- Passes the toe's load from a load cell to the sole of a child's canvas shoe, and keeps the shoe on a robot's right foot.
- Datum: the insole, under the ankle; x to the right, y forward.
- Cell: a 12.7 mm wide bar, underside 5.2 mm above the insole, ending at y = 75. Two M5 threads at x = 7.5, y = 55 and 70, screwed from below. The cell bends about 0.5 mm and may touch only round these screws.
- Heel: a pad on a second cell fills the shoe's heel. That cell's fixed end reaches over the toe pad, at x = -13.9 to -1.2 and up to y = 52, its underside also 5.2 mm above the insole. It doesn't rise with the toe pad, and the two may not touch.
- Shoe: turned 4° outward. Inside, the toe reaches y = 100 at the insole, 99 at 8 mm up, 93 at 17 mm and 79 at 24 mm; up to about 51 mm wide. The canvas gives a little.
- M5 heads are 9.5 mm across and 2.75 mm high, and must not press on the insole.
- Load: 23 N, or 54 N at the cell's overload stop.
- One a year.

To keep the shoe on, the pad fills its toe. Its front is a cup with a wall of about 2 mm that follows the canvas, made 0.2 mm larger than the room inside so that it stretches the cloth. Such a free curve, wanted once, is sintered in PA12 straight from the shoe's shape.

The cup begins at y = 79.5, 4.5 mm ahead of the cell's end, so the two never touch.

Behind it a flat base, 4.0 mm thick, spreads the load over the sole back to y = 45.5. Only a 12.7 × 28 mm seat rises to the cell, 1.2 mm above the rest. That leaves the cell more than its 0.5 mm of bending. It also keeps the base off the heel's cell, which reaches 6.5 mm over it: of the 1.2 mm between them, 0.7 mm is left when the toe's cell has bent.

The two M5 heads are sunk 3 mm into the underside. Above them 2.2 mm of nylon is clamped against the cell.

CAD program (CadQuery, mm):

```python
"""Right toe pad. Under a cell's free end, with a seat that leaves the cell room to bend. Its cup fills the shoe's toe, and another pad's cup the heel: the shoe is stretched over the two."""

import cadquery as cq

ankle_height = 74
clear = {2: 2.2, 2.5: 2.7, 3: 3.2, 4: 4.5, 5: 5.5}
silver_reach = 30
plate_t = 2.66
riser_size = (30, 22.225, 15.875)
cell_length, cell_side, cell_end, cell_pitch = 80, 12.7, 5, 15
cell_x, toe_cell_y, heel_cell_y = 7.5, 0, 47                  # first fixed screw of each cell
shim_t, shim_length = 1.52, 25
pad_reach, pad_seat, pad_sink = 17, 1.2, (10, 3)              # from the seat's middle to the cup
cup_wall, cup_height, cup_stretch = 2, 30, 0.2                # the cups stretch the canvas
sole_t, canvas_t, toe_out = 6, 1.2, 4
riser_z = -silver_reach - riser_size[2]
cell_z = riser_z - plate_t - shim_t
pad_height = cell_z - cell_side + ankle_height - sole_t
sole_heel, sole_toe, half_sole = -47, 102, 24
sole_plan = [(0, sole_heel), (18, -41), (25, -21), (25, 4), (27, 28), (30, 54), (27, 77), (16, 96), (0, sole_toe),
             (-14, 96), (-23, 78), (-25, 56), (-20, 30), (-19, 5), (-22, -21), (-17, -41)]
shoe_rows = [(sole_t, -46, 101, 0.97), (14, -46, 100, 0.98), (23, -45, 95, 0.96), (30, -43, 82, 0.93), (37, -40, 58, 0.9), (43, -36, 34, 0.88)]
toe_walls = (1.2, 1.3, 2, 3.4, 4.6, 4.6)      # the canvas, measured level, as it slopes over the toe
cell_free = cell_length - 2 * cell_end - cell_pitch
shim_holes = [(0, -cell_pitch / 2), (0, cell_pitch / 2)]


def shoe_outline(side, z, heel, toe, share):
    points = [cq.Vector(side * x * share, heel + (y - sole_heel) * (toe - heel) / (sole_toe - sole_heel), z) for x, y in sole_plan]
    return cq.Wire.assembleEdges([cq.Edge.makeSpline(points, periodic=True, parameters=list(range(len(points) + 1)))])


def shoe_inside(side, inset=0):
    """Sections of the room in a shoe, set in by so much."""
    return [shoe_outline(side, z + lift, heel + canvas_t + inset, toe - wall * (1 + inset / canvas_t), share - (canvas_t + inset) / half_sole)
            for (z, heel, toe, share), wall, lift in zip(shoe_rows, toe_walls, (-0.2, 0, 0, 0, 0, 0.2))]


pad_seats = {"toe": (cell_x, toe_cell_y + cell_free + cell_pitch / 2), "heel": (-cell_x, heel_cell_y - cell_free - cell_pitch / 2)}
side = 1
end = "toe"

(x, y), way = pad_seats[end], 1 if end == "toe" else -1
insole = cq.Location((0, 0, -sole_t), (0, 0, 1), -side * toe_out)
outer = cq.Solid.makeLoft([section.moved(insole) for section in shoe_inside(side, -cup_stretch)])
inner = cq.Solid.makeLoft([section.moved(insole) for section in shoe_inside(side, cup_wall)])

floor = (
    cq.Workplane("XY", origin=(0, y + way * pad_reach, 0))
    .box(4 * half_sole, 4 * pad_reach, pad_height - pad_seat, centered=(True, True, False))
)
cup = (
    cq.Workplane("XY", origin=(0, y + way * 2 * pad_reach, 0))
    .box(4 * half_sole, 2 * pad_reach, cup_height, centered=(True, True, False))
    .cut(cq.Workplane(obj=inner))
    .union(floor)
)
seat = (
    cq.Workplane("XY", origin=(x, y, 0))
    .rect(cell_side, shim_length + 3)
    .extrude(pad_height)
    .edges("|Z")
    .fillet(2)
)
underside = cq.Workplane(cq.Plane(origin=(x, y, 0), xDir=(1, 0, 0), normal=(0, 0, -1)))

pad = (
    cq.Workplane(obj=outer)
    .intersect(cup)
    .union(seat)
    .copyWorkplane(underside)
    .pushPoints(shim_holes)
    .cboreHole(clear[5], pad_sink[0], pad_sink[1])
)

result = pad
```
